A sliding latch and its 1.5 mm spring lie in an open channel, 5.9 mm wide, on the inside of a camera's battery door, and something has to keep them there. With x measured from the hinge, y from the door's centreline and z inward from the hinge axis, the spring starts at x=19.5 and the latch body ends at x=34.2; the door, 12.1 wide, offers a flat deck at z=1.2, free from x=18.3 to 33.4: a 1.2 mm rail along each side of the channel, and 2.4 mm bosses that carry four 1.2 mm plastic studs at x=20.5 and 31.2, y=±4.2. The battery comes down to z=1.9, a knock makes the latch press with about 15 N at the end away from the hinge, and 100,000 are wanted a year.

Only 0.7 mm lies between deck and battery, and the fastening must share it. A 0.3 mm stainless 304 plate leaves 0.4 for the studs' heads, which are formed by heat over the plate. At the same thickness steel is about 80 times stiffer than the door's kind of plastic.

The plate is 14.7 x 11.8 mm. It covers the whole spring and most of the latch, and stays 0.15 inside the door's edges. Holes of 1.3 leave at least 1.05 mm of metal, so outline and holes come from one compound die. Tumbling takes off the burrs, since the latch slides under it.

The 15 N acts beyond the outer studs: 15 × 12.7/10.7 = 18 N on that pair, or 9 N each. That is 8 MPa in a 1.2 mm stud. The plate's own bending at that end should be tested.

The model, in CadQuery:

```python
"""Latch retainer. x and y are the door's; z = 0 is the deck, 1.2 inward from the hinge axis."""

import cadquery as cq

RETAINER_X, RETAINER_W, RETAINER_T, RETAINER_R = (18.5, 33.2), 11.8, 0.3, 0.8
STUDS = [(x, y) for x in (20.5, 31.2) for y in (-4.2, 4.2)]
STUD_D = 1.2

result = (
    cq.Workplane("XY")
    .center(sum(RETAINER_X) / 2, 0)
    .rect(RETAINER_X[1] - RETAINER_X[0], RETAINER_W)
    .extrude(RETAINER_T)
    .edges("|Z")
    .fillet(RETAINER_R)
    .cut(cq.Workplane("XY").pushPoints(STUDS).circle((STUD_D + 0.1) / 2).extrude(RETAINER_T))
)
```
